- Task: stop a 40 mm pivot pin from turning in its lug and from creeping out.
- Datum: the pin's axis, at the lug's flat face.
- Pin: beside that face it has a cross slot 8.5 mm wide, cut to a flat 13 mm from the axis.
- Lug: two M8 threads, 25.5 mm from the axis on the slot's side and 25 mm either way along the flat. Its face extends at least 45 mm either way, and 60 mm outward.
- Load: the pin carries up to 10 kN in a greased bush; with friction of 0.15 it tries to turn with 30 N m.
- The pin comes out for service, so the part must come off with ordinary spanners.
- 160 a year; dusty hall.

A flat bar whose edge sits in the slot does both jobs: its faces stop the pin from sliding, and its edge against the flat stops it from turning.

The slot is 8.5 mm wide, so the plate is 8 mm and enters with half a millimetre of play. It is 25 mm wide with the screw holes on its centre line. Its edge therefore lies at 25.5 − 12.5 = 13 mm from the axis, right on the pin's flat.

The flat is about 30 mm long, so 30 N m pushes on its end with 30 / 0.015 = 2 kN. Two M8 screws hold that easily.

Holes of 9 mm, 50 apart, leave the fitter a little room to push the edge home. The length of 76 mm gives 8.5 mm of steel beyond each hole and stays on the lug.

S235 plate, laser-cut, tumbled to take off the burr, then zinc plated, since spanners would chip paint.

CAD program (FreeCAD, mm):

```python
"""Keeper. The origin is the middle of its face on the lug, 25.5 mm from the pin's axis; x runs along the pin's flat, z away from the lug."""

import FreeCAD as App
import Part
from FreeCAD import Vector

KEEPER_L = 76
KEEPER_W = 25
KEEPER_T = 8
KEEPER_PITCH = 50
SIDES = (-1, 1)
CLEARANCE = {3: 3.4, 4: 4.5, 5: 5.5, 6: 6.6, 8: 9, 10: 11, 12: 13.5, 16: 17.5, 30: 33}


def pair(pitch, centre=(0, 0)):
    return [(centre[0] + s * pitch / 2, centre[1]) for s in SIDES]


blank = Part.makeBox(KEEPER_L, KEEPER_W, KEEPER_T, Vector(-KEEPER_L / 2, -KEEPER_W / 2, 0))
corners = [e for e in blank.Edges if e.BoundBox.ZLength > KEEPER_T / 2]
blank = blank.makeFillet(4, corners)

holes = [Part.makeCylinder(CLEARANCE[8] / 2, KEEPER_T + 2, Vector(x, y, -1)) for x, y in pair(KEEPER_PITCH)]

result = blank.cut(holes)
Part.show(result)
```
